Three of these links, with one driven by a servo, keep the carriage of a small classroom forklift level. Each joins two pivots 52 mm apart and holds a bush at each end, with a 7.88 mm knurl 1.5 mm long. The links swing together from 50° down to 45° up, one pair 18 mm above the other. A fixed plate's edge lies 9.5 mm ahead of the lower rear pivot and 11.3 mm below it, and the lower link must pass it. The load along a link is about 1 N, or 16 N if the fork is blocked. Used indoors; 9,000 a year, for about five years.

Even 16 N gives only about 10 MPa at a spare hole, so strength doesn't settle this part; equal length does. If the links differ, the linkage binds or the carriage tilts. Each link is stamped from 1.5 mm aluminium 5052-H32, with both eyes pierced at one station, so the tool fixes their 52 mm. The outline is blanked at the next. A flat part at 9,000 a year can carry such a tool.

The shank is 6 mm wide. Run straight, it would strike the plate's edge at 50° down, so its rear 13 mm slopes up by 17°. The same shape serves at the upper pivots. At 45° up, the bend of the lower link passes 0.4 mm from the upper link's rear eye, so the crank has little room to be higher.

The eyes are 11 mm across with 7.8 mm holes, which leaves a 1.6 mm ring round the knurl. The corners beside them are rounded to 0.8 mm. Four 3.3 mm spare holes are pierced in the same stroke.

CAD program (CadQuery, mm):

```python
"""Passive link."""

from math import atan2, cos, degrees, hypot, radians, sin
import cadquery as cq

T = 1.5  # all sheet
M3_HOLE = 3.3
LINK_L = 52  # between the eyes
SHANK_W, EYE_D = 6, 11
EYE_BORE = 7.8
CRANK_L, CRANK_ANGLE = 13, 17  # the rear end slopes up from its eye
LINK_HOLE_PITCH = 10.4
NECK_R = 0.8


def polar(radius, angle):
    return radius * cos(radians(angle)), radius * sin(radians(angle))


def along_crank(distance):
    """A place on a link's rear end, measured forward from the rear pivot."""
    return cq.Vector(*polar(distance, 180 - CRANK_ANGLE))


REAR_EYE = cq.Vector(0, 0)
FRONT_EYE = cq.Vector(-LINK_L, 0)


def bar(start, end):
    """One straight, round-ended length of the shank."""
    run = end - start
    return (
        cq.Workplane("XY")
        .pushPoints([(start + end) * 0.5])
        .slot2D(run.Length + SHANK_W, SHANK_W, degrees(atan2(run.y, run.x)))
        .extrude(T)
    )


def is_neck(edge):
    """The sharp corners where the shank runs into an eye."""
    p = edge.Center()
    on_eye = any(abs(hypot(p.x - eye.x, p.y - eye.y) - EYE_D / 2) < 0.001 for eye in (REAR_EYE, FRONT_EYE))
    return on_eye and FRONT_EYE.x < p.x < REAR_EYE.x


knee = along_crank(CRANK_L)
eyes = cq.Workplane("XY").pushPoints([REAR_EYE, FRONT_EYE]).circle(EYE_D / 2).extrude(T)
blank = (
    bar(REAR_EYE, knee)
    .union(bar(knee, FRONT_EYE))
    .union(eyes)
    .edges("|Z")
    .filter(is_neck)
    .fillet(NECK_R)
)

bores = cq.Workplane("XY").pushPoints([REAR_EYE, FRONT_EYE]).circle(EYE_BORE / 2).extrude(T)
forward = (knee - FRONT_EYE).normalized()
spare_holes = (
    cq.Workplane("XY")
    .pushPoints([FRONT_EYE + forward * (k * LINK_HOLE_PITCH) for k in (1, 2, 3)] + [along_crank(LINK_HOLE_PITCH)])
    .circle(M3_HOLE / 2)
    .extrude(T)
)

result = blank.cut(bores).cut(spare_holes)
```
